This part closes the base of a bench fraction collector from below and stands it on the bench: 16.5 kg plus 5 kg of tubes. Datum: column axis at bench level, x forward, z up, mm.
- Chassis underside at z 69.5, M4 screws: (26,−6) (26,260) (250,−3) (350,250) (418,−1) (418,255).
- Feet, 16 across: (0,−6) (0,260) (442,−1) (442,255).
- Rear panel 228 × 58 inside the rear wall, leaning 2.2°, sockets facing out over y 28–223, z 24–67; M3 at y/z 19/41.5, 235/41.5, 68/18.5, 127/18.5, 186/18.5, 75/52.5.
- Controller board on z 16, centre (84,170), screws 90 × 120.
- Cable clamps on z 16: (126,252.7) (64,0.3) (157.7,168) (155,84).
- Belt from (185,117) to a 70 mm pulley at (251,281), z 17–27; leads must keep off.
- A guard bracket enters at x 343–394, down to z 52, with a rib that reaches back to x 342.3 at z 57, and liquid follows it.
- The deck's skirt hangs round the rim, with inner faces at x −39, y −36 and y 290, and bulges round the pulley. Its lower edge is at z 80 at the rear, 78 at x 250 and 69 at the front.
- Mains parts: inlet and switch on the panel at y 28–107; power supply under the chassis at x 250–410, y 41–139, down to z 36.
- Mains leads kept apart; nothing open below mains parts; flame-retardant; air for the electronics.
- 1,000 a year.

Legs, supports, partitions and a drained well in one tub call for moulding, and 1,000 a year should pay for the mould. Flame-retardant ABS suits a mains enclosure. Walls are 3.5 mm with 4° of draft, and 2.2° at the rear.

Six hollow towers rise to the chassis. Their screws go up inside them from below, so no screw has to be reached from within. Four legs hang below the floor and carry the feet, which keeps the vents off a wet bench.

Walls 2.6 mm thick at the root stand on the floor. One separates the mains leads, one fences the belt up to z 31, and one forms a well under the guard bracket. The well has a slot in its floor, so liquid that runs in along the bracket leaves again. The rim's notch begins at x 341.5 at its foot, 1.5 mm behind the bracket, and clears the bracket's rib by 1.1 mm at z 57. The 0.5 mm that does at the bracket's other edges would leave the rib 0.1 mm, too little for paint, weld and moulding tolerance. The vent slots lie away from the mains parts.

Pillars at z 16 take the board and the clamps. A slide in the mould forms the rear window and its screw holes. Inside corners are coved, 2 mm between main walls and less at thin ribs. The feet of all six towers have a cove of 1.5 mm. The rear legs are made large enough for that: their towers stand 4 mm clear of the legs' walls. In legs 4 mm shorter and 5 mm narrower the towers would run into those walls, with no room for a cove. The shelf behind the rear wall has 1.5 mm where its underside meets the wall and the legs. The lower corners of the bracket's notch have 0.5 mm, which takes nothing from the 0.5 mm that the bracket has there.

The model, in build123d:

```python
"""Lower housing."""

import functools
import math
from build123d import *

def polar(radius, degrees, about=(0, 0)):
    return about[0] + radius * math.cos(math.radians(degrees)), about[1] + radius * math.sin(math.radians(degrees))


def tan(degrees):
    return math.tan(math.radians(degrees))


def rectangle_of(half_x, half_y):
    return [(-half_x, -half_y), (half_x, -half_y), (half_x, half_y), (-half_x, half_y)]


def turned_by(points, degrees, about=(0, 0)):
    return [polar(y, degrees + 90, polar(x, degrees, about)) for x, y in points]


HEAD_ANGLE, HEAD_REACH = 45, 227            # from here down to J1, the lines only work out where J1 lies
ROD_SET_BACK = 5
BLOCK_AT = polar(HEAD_REACH, HEAD_ANGLE)
OUTLET = (BLOCK_AT[0] - ROD_SET_BACK, BLOCK_AT[1])
ARM_LENGTH = 154
ARM_AT_OUTLET = -128.5
J1 = polar(-ARM_LENGTH, ARM_AT_OUTLET, OUTLET)      # the axis of the 70 mm belt pulley
MID_Y, WALL = 127, 3.5
COVE, ROOT_COVE, RIB_COVE = 2, 1.5, 1       # inside radii: between walls, at the foot of partitions and towers, and at thin ribs and bosses
SKIRT_EDGE = [(-70, 80), (250, 78), (540, 67.5)]
TUB_REAR, TUB_FRONT, TUB_HALF, TUB_RIM, TUB_FLOOR, TUB_DRAFT = -12, 465, 155, 80, 5.5, 4
LEG_PROUD, LEG_FLOOR = 2, 2
REAR_LEG, FRONT_LEG = (-33, 47, 112), (397, 469, 95)     # from x, to x, inner face from the middle; the towers in them stand 4 clear of the walls
BULGE_R, BULGE_RUN = 46, 76
TOWERS = [(26, -6), (26, 260), (418, -1), (418, 255), (250, -3), (350, 250)]
VENTS = [(275 + 14 * k, 190) for k in range(9)] + [(47 + 14 * k, 170) for k in range(6)]   # the floor is closed under all mains parts
TUB_RIB, TUB_RIB_DRAFT = 2.6, 0.55          # the walls that stand on the floor, at their root
PARTITION, PARTITION_TOP = [(21, 98), (54, 98), (54, 25), (205, 25)], 59      # walls off the mains bay and the trough for its leads
WET_WELL, WET_WELL_TOP = [(339, -27), (339, 34), (398, 34), (398, -27)], 61.5      # catches what runs in along the guard bracket
WELL_DRAIN = (368, 6, 40)                   # x, y, long
PANEL_Z = 40
PANEL_LEAN = 2.2
PANEL_WINDOW = [(-99, -17, 2), (101, -17, 2), (101, 9, 2), (25, 9, 3), (25, 29, 2), (-99, 29, 2)]
PANEL_SCREWS = [(-108, 1.5), (-59, -21.5), (0, -21.5), (59, -21.5), (108, 1.5), (52, 12.5)]
CHASSIS_TOP, CHASSIS_T = 82.2, 12.7
CHASSIS_LOW = CHASSIS_TOP - CHASSIS_T
CONTROLLER_AT = (84, 170)
CONTROLLER_Z = 16
CONTROLLER_SCREWS = rectangle_of(45, 60)
HOUSING_CLAMPS = {"home foot": (126, 246, 180, 5), "mains foot": (64, 8, 0, 7), "swing foot": (150, 168, 90, 7), "harness foot": (146, 84, 90, 9.5)}
CLAMP_REACH = 4.2


def clamp_screws(clamps, side):
    return [polar(bore / 2 + CLAMP_REACH, way + 90 * side, (x, y)) for x, y, way, bore in clamps.values()]


PITCH = 3
MOTOR_TEETH = 15
WHEEL_TEETH = 70


def centre_distance(belt):
    free, step = belt - PITCH * (WHEEL_TEETH + MOTOR_TEETH) / 2, (WHEEL_TEETH - MOTOR_TEETH) * PITCH / math.pi
    return (free + math.sqrt(free ** 2 - 2 * step ** 2)) / 4


TURN_BELT = 486
TURN_BELT_WAY = 248
TURN_MOTOR = polar(centre_distance(TURN_BELT), TURN_BELT_WAY, J1)
BELT_FENCE, BELT_FENCE_TOP = turned_by([(-105, 33), (19, 14.5), (19, -14.5), (-105, -33)], TURN_BELT_WAY, TURN_MOTOR), 31       # keeps leads off the turn belt
BRACKET_T = 4.76
BRACKET_X = (343, 394)
SPACER_T = 12.7
BRACKET_LOW = CHASSIS_LOW - SPACER_T - BRACKET_T
CUT = Mode.SUBTRACT
BASE = (Align.CENTER, Align.CENTER, Align.MIN)


def outline(corners, on=Plane.XY):
    """A closed outline through (x, y) or (x, y, corner radius)."""
    with BuildSketch() as sketch:
        Polygon(*[c[:2] for c in corners], align=None)
        for x, y, *radius in corners:
            if radius and radius[0] > 0:
                fillet(sketch.vertices().sort_by_distance((x, y, 0))[0], radius[0])
    face = sketch.sketch.face()
    return on * (face if face.normal_at().Z > 0 else -face)


def level(z):
    return Plane.XY.offset(z)


def pad(x0, x1, y0, y1, radius, z):
    return outline([(x0, y0, radius), (x1, y0, radius), (x1, y1, radius), (x0, y1, radius)], level(z))


def disc(radius, z, at=(0, 0)):
    return Face(Wire.make_circle(radius, Plane((*at, z))))


def side_prism(corners, half=600, mode=Mode.ADD):
    """An (x, z) outline drawn out to both sides."""
    return extrude(outline(corners, Plane.XZ), half, both=True, mode=mode)


def broken(profile):
    """A turned profile with its chamfers drawn in; a radius stays as a third number."""
    points = []
    for before, (r, z, *edge), after in zip(profile[-1:] + profile, profile, profile[1:] + profile[:1]):
        if edge and edge[0] > 0:
            for other in (before, after):
                step = edge[0] / math.dist(other[:2], (r, z))
                points.append((r + (other[0] - r) * step, z + (other[1] - z) * step))
        else:
            points.append((r, z, *[-e for e in edge]))
    return points


def turn(outside, inside=None, mode=Mode.ADD):
    """Revolves the section between two profiles that both run upward."""
    inside = inside or [(0, outside[0][1]), (0, outside[-1][1])]
    return revolve(outline(broken(list(outside) + list(inside)[::-1]), Plane.XZ), Axis.Z, mode=mode)


def posts(points, d0, d1, z0, z1, mode=Mode.ADD):
    """Upright cylinders or cones, d0 across at z0 and d1 at z1."""
    with Locations(*[(x, y, z0) for x, y in points]):
        if d0 == d1:
            Cylinder(d0 / 2, z1 - z0, align=BASE, mode=mode)
        else:
            Cone(d0 / 2, d1 / 2, z1 - z0, align=BASE, mode=mode)


def holes(points, d, z0, z1):
    posts(points, d, d, z0, z1, CUT)


def rim(part, end=-1):
    """The edges round the highest (or lowest) flat face."""
    return part.faces().filter_by(Plane.XY).sort_by(Axis.Z)[end].outer_wire().edges()


def inside_corners(part, where=lambda point: True, least=5):
    """The edges, chosen by their middle, at which two faces meet in a hollow corner and turn by so many degrees or more."""
    sides = {}
    for face in part.faces():
        for edge in face.edges():
            sides.setdefault(edge, []).append((face, edge))
    corners = []
    for (face, edge), (other, _) in (pair for pair in sides.values() if len(pair) == 2):
        middle = edge @ 0.5
        if where(middle):
            a, b = face.normal_at(middle), other.normal_at(middle)
            if a.get_angle(b) > least and a.cross(b).dot(edge % 0.5) < 0:
                corners.append(edge)
    return corners


def within(point, centres, reach):
    return any(math.dist((point.X, point.Y), centre) < reach for centre in centres)


def bent_strip(corners, thickness, radius, on):
    """The section of a bent sheet: corners of one face, with the metal to the left of it."""
    left, right = [], []
    for k, corner in enumerate(corners):
        ways = [(Vector(*b) - Vector(*a)).normalized() for a, b in zip(corners[max(k - 1, 0):k + 1], corners[max(k - 1, 0) + 1:k + 2])]
        normals = [Vector(-w.Y, w.X) for w in (ways[0], ways[-1])]
        other = Vector(*corner) + (normals[0] + normals[1]) * (thickness / (1 + normals[0].dot(normals[1])))
        bend = ways[0].cross(ways[-1]).Z
        radii = (0, 0) if abs(bend) < 1e-6 else (radius + thickness, radius) if bend > 0 else (radius, radius + thickness)
        right.append((*corner, radii[0]))
        left.append((other.X, other.Y, radii[1]))
    return outline(right + left[::-1], on)


@functools.cache
def tub_body(inset=0.0):
    """The lower housing's outer body, or the room that lies so far inside it."""
    top = TUB_RIM + 5 * bool(inset)

    def sunk(face, floor, recess=None):
        with BuildPart() as lump:
            extrude(face, top - floor - inset, dir=(0, 0, -1), taper=TUB_DRAFT)
            if recess:
                side_prism(recess, mode=CUT)
            fillet(rim(lump, 0), max(4.5 - inset, COVE))
        return lump.part

    w = inset - (top - TUB_RIM) * tan(TUB_DRAFT)
    with BuildPart() as body:
        rear = [(TUB_REAR + inset - (z - PANEL_Z) * tan(PANEL_LEAN), z) for z in (0, 90)]
        front, near, far, slope = TUB_FRONT - w, MID_Y - TUB_HALF + w, MID_Y + TUB_HALF - w, math.asin(BULGE_R / BULGE_RUN)
        peak = J1[1] + (BULGE_R - w) / math.cos(slope)
        run = (peak - far) / math.tan(slope)
        bulge = [(J1[0] + run, far, 2 * COVE + w), (J1[0], peak, BULGE_R - w), (J1[0] - run, far, 2 * COVE + w)]
        plan = [(-40, near, 24 - w), (front, near, 24 - w), (front, far, 24 - w), *bulge, (-40, far, 24 - w)]
        add(sunk(outline(plan, level(top)), TUB_FLOOR, [(-60, 0), *rear, (-60, 90)]))
        for side in (-1, 1):
            for x0, x1, inner in (REAR_LEG, FRONT_LEG):
                y0, y1 = MID_Y + side * (inner + w), MID_Y + side * (TUB_HALF + LEG_PROUD - w)
                small = 10 - w
                radii = (22 - w, small) if x0 < 0 else (small, 26 - w)
                leg = [(x0 + w, y0, small), (x1 - w, y0, small), (x1 - w, y1, radii[1]), (x0 + w, y1, radii[0])]
                add(sunk(outline(leg, level(top)), LEG_FLOOR))
        if not inset:
            fillet(inside_corners(body.part), COVE)
    return body.part


def rear_shelf():
    """Narrows the gap to the deck's skirt to 7 mm. The room below it is rounded at its top, which coves the shelf to the rear wall and the legs."""
    low, sunk = TUB_RIM - 3, 3 * tan(TUB_DRAFT) + 0.15      # the room reaches 0.15 into wall and legs
    wall, back, half = TUB_REAR + 0.15 - (low - PANEL_Z) * tan(PANEL_LEAN), REAR_LEG[0] + sunk, REAR_LEG[2] + sunk
    side = [(wall, half, COVE), (back, half, 10 - sunk), (back, half + 20), (back - 9, half + 20)]
    with BuildPart() as room:
        extrude(outline(side + [(x, -y, *r) for x, y, *r in side[::-1]], level(low - 9)), 9)
        fillet(rim(room), ROOT_COVE)
    edge, foot = REAR_LEG[0] + 1, low - 1.3
    with BuildPart() as shelf:
        side_prism([(edge, TUB_RIM), (edge + (TUB_RIM - foot) * tan(TUB_DRAFT), foot), (TUB_REAR + 1, foot), (TUB_REAR + 1, TUB_RIM)], REAR_LEG[2] + 9)
        add(room.part, mode=CUT)
    return shelf.part


def panel_openings():
    """The window and the six screw holes of the rear wall."""
    with BuildPart() as openings:
        straight = Plane((TUB_REAR - 3, MID_Y, PANEL_Z), x_dir=(0, -1, 0), z_dir=(-1, 0, 0))
        extrude(outline(PANEL_WINDOW, straight), -8.5)
        for u, v in PANEL_SCREWS:
            extrude(straight * disc(1.75, 0, (u, v)), -8.5)
    return openings.part


def rim_notches(grow=0.0):
    """Where the rim makes way for the guard bracket and for the deck's skirt."""
    left, right, low = BRACKET_X[0] - 1.5 - grow, BRACKET_X[1] + 0.5 + grow, BRACKET_LOW - 0.5 - grow      # the bracket's rib reaches 0.7 behind it
    under_boss = Plane((J1[0], MID_Y + TUB_HALF, SKIRT_EDGE[1][1] - 0.7 - grow)).rotated((0, 1.35, 0))
    with BuildPart() as notches:
        extrude(outline([(left, low, 0.5), (right, low, 0.5), (right + 2, 90), (left - 2, 90)], Plane.XZ.offset(20)), 50)
        extrude(under_boss * pad(-90, 90, 1 - grow, 80, 0, 0), 10, taper=-5)
    return notches.part


def floor_wall(corners, top):
    """A wall that stands on the floor of the lower housing, to the left of its corners."""
    floor = TUB_FLOOR + WALL - 0.1
    with BuildPart() as wall:
        extrude(bent_strip(corners, TUB_RIB, 4, level(floor)), top - floor, taper=TUB_RIB_DRAFT)
    return wall.part


def centred(at, wide, high, radius, z):
    return pad(at[0] - wide / 2, at[0] + wide / 2, at[1] - high / 2, at[1] + high / 2, radius, z)


with BuildPart() as tub:
    add(tub_body())
    add(Pos(0, MID_Y) * rear_shelf())
    add(tub_body(WALL), mode=CUT)
    for x, y in TOWERS:
        floor = TUB_FLOOR if REAR_LEG[1] < x < FRONT_LEG[0] else LEG_FLOOR
        posts([(x, y)], 16.5, 14, floor + 1, CHASSIS_LOW)
        add(turn([(5.5, floor - 0.5), (4.3, CHASSIS_LOW - WALL, -0.7)], mode=Mode.PRIVATE).moved(Pos(x, y)), mode=CUT)
    holes(TOWERS, 5, CHASSIS_LOW - 5, CHASSIS_LOW + 1)
    add([floor_wall(PARTITION, PARTITION_TOP), floor_wall(BELT_FENCE, BELT_FENCE_TOP), floor_wall(WET_WELL, WET_WELL_TOP) & tub_body(WALL / 2)])
    fillet(inside_corners(tub.part, lambda p: p.X > TUB_REAR), ROOT_COVE)
    x, y, long = WELL_DRAIN
    extrude(centred((x, y), long, 3.6, 1.7, TUB_FLOOR - 1), WALL + 2, taper=3, mode=CUT)
    pillars = turned_by(CONTROLLER_SCREWS, 0, CONTROLLER_AT) + clamp_screws(HOUSING_CLAMPS, -1)
    posts(pillars, 6.8, 6.4, TUB_FLOOR + 1, CONTROLLER_Z)
    fillet(inside_corners(tub.part, lambda p: within(p, pillars, 4)), RIB_COVE)
    posts(pillars, 2.25, 2.4, TUB_FLOOR + 2, CONTROLLER_Z, CUT)
    for x, y in VENTS:
        extrude(pad(x - 1.8, x + 1.8, y - 25, y + 25, 1.7, TUB_FLOOR - 1), WALL + 2, taper=3, mode=CUT)
    add(panel_openings(), mode=CUT)
    add(rim_notches(), mode=CUT)

result = tub.part
```
